Gut fluid must not run into the hollow rear of a small crawling robot. This part closes it round nine lines.

Take the robot's axis as datum. Eight lines, 1.2 mm across, pass on a 4.9 mm radius at 45° steps from 0°. A working channel, 2.4 mm across, passes on the axis. The channel and three of the lines slide up to 14 mm with every stride; the rest stand still.

The part sits in a collar against a ledge. The seat is a 12.24 mm circle joined with eight round lobes, each 4.04 mm across, centred on a 5.25 mm radius in line with the eight lines. Soft tube sleeves are pushed in behind it and bonded. The fluid is at body temperature and next to no pressure. Ten are needed a year.

Nine separate seals would be nine tiny parts to place, so one soft disc seals every line at its own hole. Each hole is 0.2 mm smaller than its line: eight of 1.0 mm and one of 2.2 mm. The rubber stretches onto the line and follows it if it wanders. Grease on the four that slide keeps the drag low.

The outline is the seat's own, a 12.2 mm circle with eight 4 mm lobes. That leaves 0.02 mm all round for the adhesive, and the lobes line up the holes without a mark. The holes stand 2.75 mm apart, so stretching one hardly moves the next.

With next to no pressure to hold, 1 mm of Shore 10A silicone is enough, and a thin lip drags less than a thick one. The part is flat and has the same section throughout, so it is laser-cut from sheet and needs no mould.

The model, in OpenSCAD:

```openscad
// Wiper. It shuts the robot's rear: every line passes a hole that is tight on it, and those that slide are greased.

$fn = 96;

SOFT_GRIP = 0.2;  // interference of what is pushed into silicone
LINE_D = 1.2;  // each of the eight lines round the working channel
CHANNEL_D = 2.4;
WIPER_T = 1;
LINES_R = 4.9;
TUBES = 8;
TUBE_D = 4;
TUBE_R = 5.25;

module polar(r, n) {
    for (i = [0 : n - 1])
        rotate(i * 360 / n)
            translate([r, 0])
                children();
}

module sleeve_seat() {
    circle(LINES_R + LINE_D);
    polar(TUBE_R, TUBES)
        circle(d = TUBE_D);
}

module wiper() {
    linear_extrude(WIPER_T)
        difference() {
            sleeve_seat();
            polar(LINES_R, TUBES)
                circle(d = LINE_D - SOFT_GRIP);
            circle(d = CHANNEL_D - SOFT_GRIP);
        }
}

wiper();
```
